Dark cooling ribs on the white deck help a museum rover look like working equipment. The part is dressing only, one on each side of the rear deck. Positions are from the centre of the levelling bar that crosses the deck, x to the rear and y outward.

- Deck: flat white ABS sheet, 4 mm thick; the part is glued to it.
- Outward of y = 83, the swinging bar comes back to x = 47 at most.
- A raised housing starts at x = 252.
- Generator fins reach out to y = 83, and the deck ends at y = 230.
- The ribs should read as separate from 2 m, and have no sharp tips under a hand.
- Black, indoors; 20 a year.

The free field is about 205 x 147 mm. A block of 169 x 70 mm sits in it with white deck showing all round, which makes the black stand out.

Seventeen ribs run across at 10 mm pitch. Each is 5 mm high and narrows from 9 mm at its foot to a 2 mm flat, so the gaps catch shadow and no edge is thin enough to chip or cut. A 3 mm base joins them and gives a broad flat face for the glue. The whole block is only 8 mm high.

Milling the grooves from solid would mean many passes for a part that carries nothing, and a mould cannot pay at 20 a year. Printing in black nylon powder gives all the ribs at once, in the right colour and without paint.

The part in FreeCAD (millimetres):

```python
"""Long ribbed block.

The origin lies on the deck, 237 behind the levelling bar's centre and 155 outward of it; x runs forward and z up."""

import FreeCAD as App
import Part
from FreeCAD import Vector

RIB_PITCH, RIB_BASE, RIB_H = 10, 3, 5
LONG_RIBS = (17, 70, -128, 155)  # count, width; then its place on the rover, x forward from 109 behind the bar's centre and y outward, not used here


def ribbed_block(count, width, base=RIB_BASE, high=RIB_H):
    rib = [(0.5, base), (RIB_PITCH / 2 - 1, base + high), (RIB_PITCH / 2 + 1, base + high), (RIB_PITCH - 0.5, base)]
    outline = [(0.5, 0), (count * RIB_PITCH - 0.5, 0)]
    outline += [(x + RIB_PITCH * i, z) for i in range(count) for x, z in rib][::-1]
    points = [Vector(x, width / 2, z) for x, z in outline]
    profile = Part.Face(Part.makePolygon(points + points[:1]))
    return profile.extrude(Vector(0, -width, 0))


result = ribbed_block(*LONG_RIBS[:2])
Part.show(result)
```
